The camera of our surface profiler sits on top of a slim upright tube that is screwed into an optics block at its foot. Any sway of the camera shows in the measurement, so the tube needs a second hold near its upper end.

The tube is 33 mm outside with a 5 mm wall. Its axis stands 18 mm in front of a flat aluminium plate. The plate offers two M4 threads, 23 mm to either side of the axis and 145 mm above the tube's foot. Hold the tube at that height. Above 154 mm its wall is thinner and must not be squeezed.

The tube is screwed in first; your part is then slid over it from above, before the camera goes on. Screws can be reached from the front only. It must hold the tube without play, yet not bend it out of line.

With the head lying on its back, the tube (2.0 N at 84 mm), camera adapter (0.3 N at 174 mm) and camera (0.8 N at 205 mm) load it with (2.0 x 84 + 0.3 x 174 + 0.8 x 205) / 145 = 2.6 N. Quantity: 120 a year.

The load is only 2.6 N, so stiffness decides, not strength. I use a solid block of 6061-T6, 60 x 42 x 12 mm, milled and anodised black. Its back lies flat on the plate.

The bore is closed all round and finished with a boring head to 33.1 mm. The 0.1 mm of play lets the block slide over the tube. One M4 set screw from the front then pushes the tube against the back of the bore, which moves it 0.05 mm at most from the centre. Only 1.45 mm of metal remains there, but the plate supports it from behind. In front the wall is 7.45 mm, enough thread for a 6 mm set screw.

Two M4 screws pass through the full 42 mm depth, 23 mm to either side, with their heads sunk 4.5 mm. The holes leave 4.2 mm of metal beside the bore. At 12 mm high, the block spans 139 to 151 mm on the tube and stays below its thinner end.

The model, in build123d:

```python
"""Tube clamp. The tube's axis is the z axis, and the tube's foot lies at z = 135."""

from build123d import *

UP, DOWN, LEFT, RIGHT, FRONT, BACK = (Vector(v) for v in ((0, 0, 1), (0, 0, -1), (-1, 0, 0), (1, 0, 0), (0, -1, 0), (0, 1, 0)))
CUT = Mode.SUBTRACT
LOW = (Align.CENTER, Align.CENTER, Align.MIN)
FAR = 700  # beyond every piece
CLEARANCE = {2: 2.4, 2.5: 2.9, 3: 3.4, 4: 4.5, 5: 5.5, 6: 6.6, 8: 9}
COUNTERBORE = {2: 4.5, 2.5: 5, 3: 6, 4: 8, 5: 10, 6: 11, 8: 15}
HEAD_PLATE_Y = 18
OPTICS_HALF = 30
OPTICS_FRONT = -24
OPTICS_SCREWS = (23, (43, 127))
TUBE_D = 33
TUBE_CLAMP_Z = 280
TUBE_CLAMP_H = 12


def both(*values):
    """Each value to either side of zero."""
    return [side * v for v in values for side in (-1, 1)]


def grid(xs, ys, zs):
    """Every point of these coordinates; each is a number or several."""
    xs, ys, zs = ([v] if isinstance(v, (int, float)) else v for v in (xs, ys, zs))
    return [Vector(x, y, z) for x in xs for y in ys for z in zs]


def row(middle, pitch, count):
    return [middle + (k - (count - 1) / 2) * pitch for k in range(count)]


def facing(way, points):
    """Places at the points, with their z axis that way."""
    across = BACK if abs(way.X) > 0.99 else RIGHT - way * way.X
    return [Plane(p, across, way).location for p in points]


def block(xs, ys, zs, r=0, about=Axis.Z, mode=Mode.ADD):
    """A block or pocket between limits, with the corners along one axis rounded."""
    (x0, x1), (y0, y1), (z0, z1) = sorted(xs), sorted(ys), sorted(zs)
    solid = Solid.make_box(x1 - x0, y1 - y0, z1 - z0, Plane((x0, y0, z0)))
    add(solid.fillet(r, solid.edges().filter_by(about)) if r else solid, mode=mode)


def boss(points, way, d, length, mode=Mode.ADD):
    with Locations(*facing(way, points)):
        Cylinder(d / 2, length, align=LOW, mode=mode)


def bore(points, way, d, depth):
    boss(points, way, d, depth, CUT)


def clear(points, way, m, depth, sink=0):
    """Clearance holes, counterbored for cap screws by sink."""
    bore(points, way, CLEARANCE[m], depth)
    if sink:
        bore(points, way, COUNTERBORE[m], sink)


TUBE_CLAMP_SPOTS = grid(both(OPTICS_SCREWS[0]), OPTICS_FRONT, TUBE_CLAMP_Z)

with BuildPart() as clamp:
    block(both(OPTICS_HALF), (OPTICS_FRONT, HEAD_PLATE_Y), row(TUBE_CLAMP_Z, TUBE_CLAMP_H, 2))
    bore([Vector()], UP, TUBE_D + 0.1, FAR)
    clear(TUBE_CLAMP_SPOTS, BACK, 4, FAR, 4.5)
    bore([UP * TUBE_CLAMP_Z], FRONT, 4, FAR)

result = clamp.part
```
